This part joins the two feet of a bench screen printing press and carries its column: the feet are tubes 25 mm wide and 40 mm high, lying on the bench with their inner faces 394 mm apart, and midway between them two 4 mm uprights, 41 mm apart inside, stand on the part 40 mm above the bench and also bear on its front face. Two 4 mm lugs for bench screws meet its rear face at bench level, 150 mm either side of the middle. The squeegee presses with 100 N up to 757 mm ahead of the column, so 76 N m enters the middle as twist and must reach both feet with little movement; the press works indoors, is wiped with a damp cloth and sells 8,000 a year.

The column's load arrives as twist, 38 N m towards each foot, so the section has to be closed. I took S235 square tube, 40 x 40 x 2.5 mm, sawn square to 394 mm.

Over the 172 mm from upright to foot it turns 38,000 x 172 / (80,000 x 132,000) = 0.0006 rad, which is about 0.5 mm at the squeegee. A channel of the same size and wall, open on one side, would twist some 200 times as far.

The 40 mm height matches the feet, so the tube lies flat on the bench and its top meets the uprights. Its flat front and rear faces take the uprights' toes and the lugs.

The welded feet close both ends. A 4 mm vent in the middle lets hot gas out, which would otherwise blow through the last weld. It is in the underside, away from the cloth. Powder coat protects the outside.

CAD program (CadQuery, mm):

```python
"""Cross member. z runs from one foot to the other, x to the rear and y up; the bench is at y = -20."""

import cadquery as cq

TUBE_R = 3
LEG = (25, 40, 1.5)
STAND_W = 444
SQUARE = (40, 40, 2.5)
CROSS_L = STAND_W - 2 * LEG[0]
VENT = 4  # of welded hollows


def tube(section, length):
    width, height, wall = section
    bore = (
        cq.Workplane("XY")
        .rect(width - 2 * wall, height - 2 * wall)
        .extrude(length)
        .edges("|Z")
        .fillet(TUBE_R - wall)
    )
    return (
        cq.Workplane("XY")
        .rect(width, height)
        .extrude(length)
        .edges("|Z")
        .fillet(TUBE_R)
        .cut(bore)
    )


vent = (
    cq.Workplane("XZ", origin=(0, 0, CROSS_L / 2))
    .circle(VENT / 2)
    .extrude(SQUARE[1])
)
member = tube(SQUARE, CROSS_L).cut(vent)

result = member
```
